A lifting fork bolts to its carriage through this plate. Heights are from the carton's underside, widths from the centre line.

The carriage is a flat aluminium face, 150 wide, reaching from 265 below to 140 above. It has M8 threads 56 off centre, at 71 above and 59 below, and two pressed-in 6 mm dowels 56 off centre, 40 above. A sensor on the carriage starts at 97 above and must stay free.

In front, two steel blocks carry the fork's cross tube. Each is 20 wide and 34 high, centred 50 off centre and 17 below, and welded to your part. The payload is 300 N, acting 317 ahead of the carriage's face. The fork must come off for repair and return to the same place. One per vehicle, 60 a year.

The blocks are welded on, so the plate is S235, laser-cut. It is as wide as the carriage, 150, and runs from 72 below to 88 above. That leaves 9 mm to the sensor.

The load tips the fork with 300 x 317 = 95 N m. The plate pivots on its lower edge, 143 below the upper screws, which therefore pull with 665 N together. Between blocks and upper screws an 8 mm plate sees about 30 N/mm². That is low, and the thickness also helps it stay flat under the weld.

A window of 70 x 46 between the upper screws takes off 0.2 kg, and the stress beside it rises only to 36 N/mm².

The screw holes are 9 mm. The dowels put the fork back in its place, so their holes are 6.2 mm and are drilled after welding, when the plate has stopped moving. The plate is then powder-coated with the holes masked.

CAD program (FreeCAD, mm):

```python
"""Fork plate."""

import FreeCAD as App
import Part
from FreeCAD import Vector

SIDES = (-1, 1)
X = Vector(1, 0, 0)


def grid(along, across, at=(0, 0)):
    """The corners of a rectangle."""
    return [(at[0] + i * along / 2, at[1] + j * across / 2) for j in SIDES for i in SIDES]


CLEAR = {3: 3.4, 4: 4.5, 5: 5.5, 6: 6.6, 8: 9}
DOWEL_PLAY = 0.2
CARRIAGE_HALF = 75
FORK_PLATE_T, FORK_PLATE_Z = 8, (-72, 88)
FORK_BOLTS, FORK_DOWELS = grid(112, 130, (0, 6)), grid(112, 0, (0, 40))[:2]


def holes(d, points, way, depth):
    return [Part.makeCylinder(d / 2, depth, p, way) for p in points]


def at_x(x, points):
    return [Vector(x, y, z) for y, z in points]


def pane(size, point, thickness, radius):
    """A rectangular plate about the point, with round corners."""
    width, height = size
    y, z = point
    box = Part.makeBox(thickness, width, height, Vector(0, y - width / 2, z - height / 2))
    corners = [e for e in box.Edges if e.BoundBox.XLength > thickness / 2]
    return box.makeFillet(radius, corners)


plate = pane((2 * CARRIAGE_HALF, FORK_PLATE_Z[1] - FORK_PLATE_Z[0]), (0, sum(FORK_PLATE_Z) / 2), FORK_PLATE_T, 6)
plate = plate.cut(pane((70, 46), (0, 48), FORK_PLATE_T, 10))
plate = plate.cut(holes(CLEAR[8], at_x(0, FORK_BOLTS), X, FORK_PLATE_T))
plate = plate.cut(holes(6 + DOWEL_PLAY, at_x(0, FORK_DOWELS), X, FORK_PLATE_T))

result = plate
Part.show(result)
```
